Lid wanted for a toy drone's slide-in battery pack; it also locks the pack into the craft. Mm: x aft, z from the ground.

The ABS case below is 28.3 wide, x -12 to 54, with 1 mm walls and its rim at z 15.15. Its tail wall has a notch 18 wide down to z 13.7. In its -y side, a notch open to the rim holds a USB receptacle 7.5 wide at x -5.1, topped at z 12.65. Charging lamp: (-0.8, 8.3).

In the craft, guides pass above the pack at z 16.5, one along each side, no nearer than 12.3 to its middle line. The tail wall, 1 thick, outer face x 54, has an opening 28.5 wide up to z 16.5, and 23.8 wide from there up to z 17.2. Lock behind its edge.

Thumb and finger behind the tail free it with under 10 N; a straight pull must not. The pack is never opened. 200,000 a year, 500 swaps each.

Lock and lid can be one ABS moulding if part of the lid bends. Two slots free a tongue 17 mm wide and 1.7 mm thick from x 38 to its end, 7 mm behind the tail.

A barb on it stands 0.9 mm above the opening's edge. With the root taken as rigid, a thumb 20 mm out needs 8 to 9 N to lower it, at roughly 0.9% strain. The lid's own give lowers both. The barb's rear face is square, so a pull cannot lift it off, and its front is a ramp.

The lid is 1 mm thick elsewhere, and 1.7 round the tongue's root. 

Since the pack stays shut, the lid is welded ultrasonically: ridges 0.3 mm high run along both sides and melt into the rim. Lips inside the walls locate it first. A small tab closes the notch above the USB receptacle, and a 1.2 mm hole shows the lamp.

The model, in build123d:

```python
"""Battery lid."""

import math
from build123d import *

WALL = 1.0
DRAFT = 0.7
SHUT_OFF = 3  # the draft of notches and windows, at whose edges the mould's halves shut on each other
CORNER_R = 0.6
PLAY = 0.2
PLAN = [(-76, 24), (-26, 28.5), (-15, 21), (14, 20), (22, 23), (47, 22.5), (54, 17)]
TAIL_X = PLAN[-1][0]
BATTERY_X = -12
BATTERY_W = 28.3
BATTERY_TOP = 16.15
BATTERY_WALL = 1
BATTERY_LEAD = 0.8
LID_Z = BATTERY_TOP - BATTERY_WALL
RIDGE_W, RIDGE_H = 0.4, 0.3  # the energy director, drawn as moulded; it melts into the case's rim
LATCH_X = 38
LATCH_W = 17
LATCH_T = 1.7
LATCH_TOP, PANEL_X, PANEL_W = LID_Z + LATCH_T, 28, 23  # the lid is as thick as the latch round its root
BARB_X, BARB_H = 52.6, 1.25  # the barb is square, so that a pull cannot lift it
GRIP_L = 7
GRIP_RIBS = 3
GRIP_PITCH = 2
JACK_H = 5
CHARGER_TOP = LID_Z - JACK_H
USB, USB_AT = (7.5, 5, 2.5), (-5.1, -11.25)  # USB micro-B receptacle, in the left side: the bay covers it in flight
CHARGE_LAMP = (-0.8, 8.3)
SIDES = (1, -1)


def lean(height, draft=DRAFT):
    return abs(height) * math.tan(math.radians(draft))


def both_sides(half):
    return [*half, *((x, -y) for x, y in reversed(half))]


def inset(points, by):
    """The polygon with its edges moved inwards, all alike or each by its own amount."""
    edges = list(zip(points, points[1:] + points[:1]))
    turn = math.copysign(1, sum(a[0] * b[1] - b[0] * a[1] for a, b in edges))
    lines = []
    for (a, b), d in zip(edges, by if isinstance(by, list) else [by] * len(points)):
        n = Vector(a[1] - b[1], b[0] - a[0]).normalized() * turn
        lines.append((n.X, n.Y, n.X * a[0] + n.Y * a[1] + d))
    return [((c * e - f * b) / (a * e - d * b), (a * f - d * c) / (a * e - d * b)) for (a, b, c), (d, e, f) in zip(lines[-1:] + lines, lines)]


def faceted(points, levels):
    """A solid of flat facets through the polygon, as inset at each level (z, inset)."""
    rings = [[(x, y, z) for x, y in inset(points, by)] for z, by in levels]
    sides = [[a[i - 1], a[i], b[i], b[i - 1]] for a, b in zip(rings, rings[1:]) for i in range(len(points))]
    return Solid(Shell([Face(Wire.make_polygon(corners)) for corners in [rings[0], *sides, rings[-1]]])).fix()


def prism(points, z0, z1, draft=DRAFT):
    """The polygon at z0, widening by its draft towards z1."""
    return faceted(points, [(z0, 0), (z1, -lean(z1 - z0, draft))])


def bar(x0, x1, y0, y1, z0, z1, draft=DRAFT):
    """A rib or pocket: the rectangle at z0, widening by its draft towards z1."""
    return prism([(x0, y0), (x1, y0), (x1, y1), (x0, y1)], z0, z1, draft)


def across(points, half_width):
    """A side view (x, z), extruded across the body."""
    return Solid.extrude(Face(Wire.make_polygon([(x, -half_width, z) for x, z in points])), (0, 2 * half_width, 0))


def battery_outline():
    """The plan of case and lid, with a lead-in at both front corners."""
    return both_sides([(BATTERY_X, BATTERY_W / 2 - BATTERY_LEAD), (BATTERY_X + 2 * BATTERY_LEAD, BATTERY_W / 2), (TAIL_X, BATTERY_W / 2)])


def usb_notch(less=0.0):
    half = (USB[0] + 0.5) / 2 - less
    return bar(USB_AT[0] - half, USB_AT[0] + half, -BATTERY_W / 2 - 1, -BATTERY_W / 2 + 1.8, CHARGER_TOP - 0.2, LID_Z + 0.1, SHUT_OFF)


def grip_ribs(z0, z1):
    return [bar(x - WALL / 2, x + WALL / 2, 1 - LATCH_W / 2, LATCH_W / 2 - 1, z0, z1, 10) for x in (TAIL_X + GRIP_L - 0.8 - k * GRIP_PITCH for k in range(GRIP_RIBS))]


half, inner = LATCH_W / 2, (BATTERY_W - PLAY) / 2 - BATTERY_WALL - 0.05
with BuildPart() as lid:
    add(faceted(battery_outline(), [(LID_Z, 0), (BATTERY_TOP - 0.4, 0), (BATTERY_TOP, [0.4, 0, 0, 0, 0.4, 0.4])]))
    add(across([(PANEL_X, BATTERY_TOP), (PANEL_X + 3, LATCH_TOP), (LATCH_X + 4, LATCH_TOP), (LATCH_X + 7, BATTERY_TOP)], PANEL_W / 2))
    add(bar(LATCH_X, TAIL_X + GRIP_L, -half, half, LID_Z, LATCH_TOP, 0))
    with BuildSketch(Plane.XY.offset(LID_Z)):
        with Locations(*[(TAIL_X, side * (half + 0.5)) for side in SIDES]):
            SlotOverall(2 * (TAIL_X - LATCH_X), 1)
        with Locations(CHARGE_LAMP):
            Circle(0.6)
    extrude(amount=LATCH_T, mode=Mode.SUBTRACT)
    add(across([(BARB_X - 3.2, LATCH_TOP), (BARB_X - 0.5, LATCH_TOP + BARB_H), (BARB_X, LATCH_TOP + BARB_H), (BARB_X, LATCH_TOP)], half))
    add(grip_ribs(LATCH_TOP + 0.6, LATCH_TOP - 0.1))
    for side in SIDES:  # lips that locate it, and the ridges that weld it
        add(bar(BATTERY_X + 3, TAIL_X - BATTERY_WALL - CORNER_R, side * (inner - WALL), side * inner, LID_Z - 0.8, LID_Z, 0))
        y, start = side * (BATTERY_W - BATTERY_WALL) / 2, BATTERY_X + 2 if side > 0 else USB_AT[0] + USB[0] / 2 + 1
        with BuildSketch(Plane.YZ.offset(start)):
            Polygon((y - RIDGE_W / 2, LID_Z), (y, LID_Z - RIDGE_H), (y + RIDGE_W / 2, LID_Z), align=None)
        extrude(amount=TAIL_X - 0.5 - start)
    add(usb_notch(PLAY / 2) & prism(inset(battery_outline(), 0.1), CHARGER_TOP + USB[2] + 0.1, LID_Z + 0.1, 0))  # closes the notch above the receptacle

result = lid.part
```
